Each end of a gantry's drive belt is held on a carriage by one of these. There are four in a gantry, so 1,200 a year.

Heights are from the module's underside, widths from its middle plane, mm.

- Belt: 15 wide, 5 pitch, from 24.5 to 39.5. Its teeth lie in grooves of the carriage, whose bed is at 48.5; the belt's back is at 50.2.
- Beside the belt the carriage has a flat at 45, from −3.5 to 24.5, with three M4 threads for each clamp at width 9, pitch 16.
- A fixed lid passes above at 55. Its rib reaches down to 47, between −2 and 2, and the lip along its side down to 52, between 40 and 42.
- Two clamps share the carriage's 110 length.

The belt pulls with up to 600 N, forward or back, thousands of times a day. The screws must be reachable from above. Light dust, no oil.

The grooves carry the pull; the clamp only has to keep the teeth in them. At 50 mm long it covers ten teeth, 60 N each at the peak.

Its roof lies at 50.2, exactly on the belt's back. If a third of the pull turned outward, 200 N would act 7.8 mm out on a lip 2.8 mm thick: 1,560 / (50 × 2.8² / 6) = 24 MPa, little for 6061-T6. The same 200 N loads each of the three screws with about 350 N, because they stand close to the heel.

The thick part rests on the flat at 45 and stops 0.3 mm short of the belt. The heel starts at 3.5, 1.5 mm clear of the lid's rib, and the top at 53 stays 2 mm under the lid. The tip ends at 39, 1 mm clear of the lid's lip. Countersinks keep the screw heads flush with the top.

The section is a plain step, so it is milled from flat bar, outline and step in the first holding.

The part in CadQuery (millimetres):

```python
"""Belt clamp."""

import cadquery as cq

AXIS = 30  # height of the belt pulleys' axis above the module's underside
BELT_Y = 32
BELT_W = 15
BELT_BACK = 1.7
PULLEY_R = 18.5
CLAMP_L = 50
CLAMP_HEEL = 3.5
CLAMP_SCREW_Y = 9
CLAMP_PITCH = 16
CLAMP_FOOT = 45
CLAMP_TOP = 53
CLEAR = {2: 2.4, 3: 3.4, 4: 4.5, 5: 5.5}
SCREW_D, SCREW_SINK = 4, 2.48

BELT_BED = AXIS + PULLEY_R
BELT_EDGES = (BELT_Y - BELT_W / 2, BELT_Y + BELT_W / 2)
CLAMP_HOLES = [(k * CLAMP_PITCH, CLAMP_SCREW_Y) for k in (-1, 0, 1)]
CLAMP_ROOF, CLAMP_STEP, CLAMP_TIP = BELT_BED + BELT_BACK, BELT_EDGES[0] - 0.3, BELT_EDGES[1] - 0.5  # the roof keeps ten teeth of the belt in their grooves
CLAMP_SECTION = [(CLAMP_HEEL, CLAMP_FOOT), (CLAMP_STEP, CLAMP_FOOT), (CLAMP_STEP, CLAMP_ROOF), (CLAMP_TIP, CLAMP_ROOF), (CLAMP_TIP, CLAMP_TOP), (CLAMP_HEEL, CLAMP_TOP)]

clamp = (
    cq.Workplane("YZ")
    .polyline(CLAMP_SECTION)
    .close()
    .extrude(CLAMP_L / 2, both=True)
    .copyWorkplane(cq.Workplane("XY", origin=(0, 0, CLAMP_TOP)))
    .pushPoints(CLAMP_HOLES)
    .cskHole(CLEAR[SCREW_D], SCREW_D + 2 * SCREW_SINK, 90)
)

result = clamp
```
